A robot's lift mast has two upright posts, each held by one of these from behind. The lift's cord runs down and back from the mast top, so it pushes the posts rearward.

- Top fixing: one M5 screw into a slot in the post's rear face, 822 mm above the body's top bar.
- Foot fixing: one M5 screw into the slot in that bar's top face, 356 mm behind the post's rear face. The bar is 20 mm wide.
- Push along the part: up to 200 N.
- An air regulator and a hand valve must mount anywhere along one of them. Each has two M5 threads, 25 mm apart, and a foot 21 mm wide and 7 mm high.
- Light, as it stands high on the robot; dry hall.
- Two a year, alike.

At 200 N, buckling decides, not strength, so thin sheet folded into a channel suits better than a flat bar. I fold 1 mm galvanised steel to a top-hat section, 35 x 7.5 mm. With its slots cut, its second moment is about 300 mm⁴, and over 880 mm it buckles at π² x 210,000 x 300 / 880² = 800 N, four times the load.

The web runs on at each end as a 20 mm wide tab, bent to lie flat on post and bar; the brace leans 23 degrees. Each tab has one 5.5 mm hole.

Slots of 15 x 5.5 mm repeat every 25 mm along the web, so any two neighbours take a regulator or valve. The screws slide 5 mm either way in them, so that is not quite anywhere, but within 7.5 mm of any spot between the end slots. For a spot that they miss, the fitter files both slots longer toward it, by 7.5 mm at most, and breaks their edges again: 2.5 mm of web then stays before the next slot, and as the slots grow no wider, the buckling load holds. The spot is known only at fitting, so both braces are made alike, with all slots 15 mm long. The channel is 25 mm wide inside and receives the 21 mm foot. The zinc coat protects the sheet without painting. A hand that works the valve meets the cut edges, and sheared sheet would cut it, so I have every cut edge broken by 0.2 mm before the brace is fitted. The program notes this break but doesn't draw it. The edges are bare steel, but on sheet this thin the zinc beside them protects them in a dry hall.

The part in build123d (millimetres):

```python
"""Brace. Top-hat section along x, open toward +z; the web runs on as a tab at each end. x starts at the bend on the post and runs down to the bar."""

import math
from collections import namedtuple
from build123d import *

X, Y, Z = Vector(1, 0, 0), Vector(0, 1, 0), Vector(0, 0, 1)
UPWARD = (Align.CENTER, Align.CENTER, Align.MIN)
CLEAR = {3: 3.4, 4: 4.5, 5: 5.5, 6: 6.6, 8: 9}  # clearance holes
G18, UNF_10 = 9.73, 4.83  # major diameters of the pipe thread G1/8 and of 10-32 UNF
PITCH = {3: 0.5, 4: 0.7, 5: 0.8, 6: 1, 8: 1.25, G18: 0.907, UNF_10: 0.794}
LEAD_IN, REAMED_LEAD_IN = 0.4, 8  # chamfer of shafts and seats; reamed holes have it from this size up
SINK = 1
BOX_H = 270
BOX_Z = 170
BOX_TOP = BOX_Z + BOX_H
HAT_W, HAT_WEB, HAT_H, HAT_T = 35, 27, 7.5, 1  # top-hat section TS 35 x 7.5
HAT_SLOT, HAT_PITCH = 15, 25
BRACE_TOP_Z, BRACE_ANGLE, BRACE_TAB, BRACE_TAB_W, BRACE_HOLE, BRACE_BARE, BRACE_SLOTS = 1250, 23, 22, 20, 12, 15, 33
BRACE_L = (BRACE_TOP_Z - BOX_TOP) / math.cos(math.radians(BRACE_ANGLE))
Bore = namedtuple("Bore", "at along d depth finish drilled", defaults=[None, None])


def core_size(thread):
    return {8: 6.8, G18: 8.8}.get(thread, round(thread - PITCH[thread], 1))


def at(point, z=Z, x=None):
    """A place, by its origin and the directions of its z and x."""
    return Location(Plane(origin=point, x_dir=x, z_dir=z))


def drill(holes):
    for hole in holes:
        with Locations(at(hole.at, hole.along)):
            Cylinder(hole.d / 2, hole.depth, align=UPWARD, mode=Mode.SUBTRACT)
            if hole.finish == "ream" and hole.d >= REAMED_LEAD_IN:
                Cone(hole.d / 2 + LEAD_IN, hole.d / 2, LEAD_IN, align=UPWARD, mode=Mode.SUBTRACT)
            if hole.finish == "sink":
                Cone(hole.d / 2 + SINK, hole.d / 2, SINK, align=UPWARD, mode=Mode.SUBTRACT)
        if hole.drilled:
            blind_hole(core_size(hole.d), hole.drilled, hole.at, hole.along)


def blind_hole(d, depth, point, along):
    """It ends in the drill's point."""
    peg(d, depth, point, along, Mode.SUBTRACT)
    with Locations(at(Vector(point) + Vector(along) * depth, along)):
        Cone(d / 2, 0, 0.3 * d, align=UPWARD, mode=Mode.SUBTRACT)


def peg(d, length, point=(0, 0, 0), along=Z, mode=Mode.ADD):
    """A cylinder that starts at the point."""
    with Locations(at(point, along)):
        Cylinder(d / 2, length, align=UPWARD, mode=mode)


def bent_section(path, t, plane, inside=None):
    """Sheet seen on edge: one face follows the path, the metal lies to its left, and each bend has an inner radius of t unless one is given."""
    path = [Vector(*p) for p in path]
    ways = [(b - a).normalized() for a, b in zip(path, path[1:])]
    lefts = [Z.cross(way) for way in ways]
    mitres = [lefts[0], *((a + b) / (1 + a.dot(b)) for a, b in zip(lefts, lefts[1:])), lefts[-1]]
    back = [p + m * t for p, m in zip(path, mitres)]
    with BuildSketch(plane) as section:
        Polygon(*((p.X, p.Y) for p in path + back[::-1]), align=None)
        for k in range(1, len(path) - 1):
            outer, inner = (path[k], back[k]) if ways[k - 1].cross(ways[k]).Z > 0 else (back[k], path[k])
            for corner, radius in ((outer, (inside or t) + t), (inner, inside or t)):
                fillet(section.vertices().sort_by_distance(corner)[0], radius)
    return section.sketch


def hat_section(x):
    web, lip, top = HAT_WEB / 2, HAT_W / 2, HAT_H - HAT_T
    return bent_section([(-lip, top), (-web, top), (-web, 0), (web, 0), (web, top), (lip, top)], HAT_T, Plane.YZ.offset(x))


def slot_x(length, count):
    return [length / 2 + (k - (count - 1) / 2) * HAT_PITCH for k in range(count)]


up, down = math.radians(BRACE_ANGLE), math.radians(90 - BRACE_ANGLE)
top, foot = Vector(-math.cos(up), 0, math.sin(up)), Vector(math.cos(down), 0, math.sin(down))
with BuildPart() as brace:
    extrude(hat_section(BRACE_BARE), amount=BRACE_L - 2 * BRACE_BARE, dir=X)
    side_view = bent_section([(top.X * BRACE_TAB, top.Z * BRACE_TAB), (0, 0), (BRACE_L, 0), (BRACE_L + foot.X * BRACE_TAB, foot.Z * BRACE_TAB)], HAT_T, Plane.XZ)
    extrude(side_view, amount=BRACE_TAB_W / 2, both=True)
    with BuildSketch():
        with Locations(*((x, 0) for x in slot_x(BRACE_L, BRACE_SLOTS))):
            SlotOverall(HAT_SLOT, CLEAR[5])
    extrude(amount=HAT_T, mode=Mode.SUBTRACT)
    drill([Bore(top * BRACE_HOLE, Y.cross(top), CLEAR[5], HAT_T), Bore(X * BRACE_L + foot * BRACE_HOLE, foot.cross(Y), CLEAR[5], HAT_T)])

result = brace.part  # every cut edge is broken by 0.2, which isn't drawn
```
